Inside a robot joint, a bundle of thin leads comes out of a central tube with a 16 mm bore. The tube turns up to 270° each way, and the leads twist with it. Just behind the joint's round circuit board they must be held still, or the twist travels on to the plugs. Design what they are tied to.

Take the joint's axis as origin. Two M2.5 screws that already hold the board are at x = ±23.4, y = 13.5, and 2 mm spacers carry your part clear of the board. The tie is 2.5 mm wide and 1 mm thick, and it must not slide off. The bundle should stay within the line of the tube's bore. Pulls are small, about 20 N. The joint is sealed and warm, and nobody looks inside for years, so no edge may chafe a lead. 180 a year.

The two board screws span the tube's mouth, so a strip between them gives a fixed point right beside the leads. It is 1 mm stainless 304, laser cut and folded once: stiff enough for 20 N, and free of rust without a coating that could flake onto the board.

The strip is 6 mm wide, with 2.9 mm holes for the screws. From its middle a tongue reaches toward the axis and folds away from the board. The tongue's face lies 7.3 mm from the axis, 0.7 mm inside the line of the 16 mm bore, so the leads come straight out of the tube and lie against it.

The tongue is 5 mm wide and stands 6 mm deep. Its last 1.2 mm widens to 7 mm. This head keeps the 2.5 mm tie from slipping off the end, and the strip stops it the other way.

Tumbling after folding rounds every edge, which is what protects the leads.

The part in FreeCAD (millimetres):

```python
"""Wide lead anchor. A strip under two of the board's screws; the tongue's head keeps the tie on."""

import math

import FreeCAD as App
import Part
from FreeCAD import Vector

BOARD_CIRCLE = 54
BOARD_TURN = 30
ANCHOR_T = 1
TONGUE = (5, 6)
TIE = (2.5, 1)
TUBE = (18, 16)
CLEAR = {2.5: 2.9}
X = Vector(1, 0, 0)
Z = Vector(0, 0, 1)


def block(x0, x1, y0, y1, z0, z1):
    return Part.makeBox(x1 - x0, y1 - y0, z1 - z0, Vector(x0, y0, z0))


def circle(bolts, z, turn=0):
    """The points of a bolt circle."""
    d, count = bolts
    angles = [math.radians(turn + 360 * k / count) for k in range(count)]
    return [Vector(d / 2 * math.cos(a), d / 2 * math.sin(a), z) for a in angles]


def fold(x, y, face, high, t):
    """The section of a sheet folded down at face; the inner radius is one thickness."""
    def at(v, w):
        return Vector(x, v, w)

    def bend(r):
        cy, cz = face + 2 * t, -2 * t
        k = r * math.sqrt(0.5)
        return Part.Arc(at(cy, cz + r), at(cy - k, cz + k), at(cy - r, cz)).toShape()

    edges = [
        Part.makeLine(at(y, 0), at(face + 2 * t, 0)),
        bend(2 * t),
        Part.makeLine(at(face, -2 * t), at(face, -high)),
        Part.makeLine(at(face, -high), at(face + t, -high)),
        Part.makeLine(at(face + t, -high), at(face + t, -2 * t)),
        bend(t),
        Part.makeLine(at(face + 2 * t, -t), at(y, -t)),
        Part.makeLine(at(y, -t), at(y, 0)),
    ]
    return Part.Face(Part.Wire(edges))


ANCHOR_SCREWS = circle((BOARD_CIRCLE, 3), 0, BOARD_TURN)[:2]


def tongue_y(tube):
    """The face of the anchor's tongue, just inside the cable tube's bore."""
    return tube[1] / 2 - 0.7


x, y = ANCHOR_SCREWS[0].x, ANCHOR_SCREWS[0].y
wide, high = TONGUE
face = tongue_y(TUBE)

strip = block(-x - 3, x + 3, y - 3, y + 3, -ANCHOR_T, 0)
strip = strip.makeFillet(2.5, [e for e in strip.Edges if e.BoundBox.ZLength > ANCHOR_T / 2])
tongue = fold(-wide / 2, y, face, high, ANCHOR_T).extrude(X * wide)
head = block(-wide / 2 - 1, wide / 2 + 1, face, face + ANCHOR_T, -high, -2 * ANCHOR_T - TIE[0] - 0.3)
part = strip.multiFuse([tongue, head]).removeSplitter()

for p in ANCHOR_SCREWS:
    part = part.cut(Part.makeCylinder(CLEAR[2.5] / 2, ANCHOR_T + 2, p - Z * (ANCHOR_T + 1), Z))

result = part.removeSplitter()
Part.show(result)
```
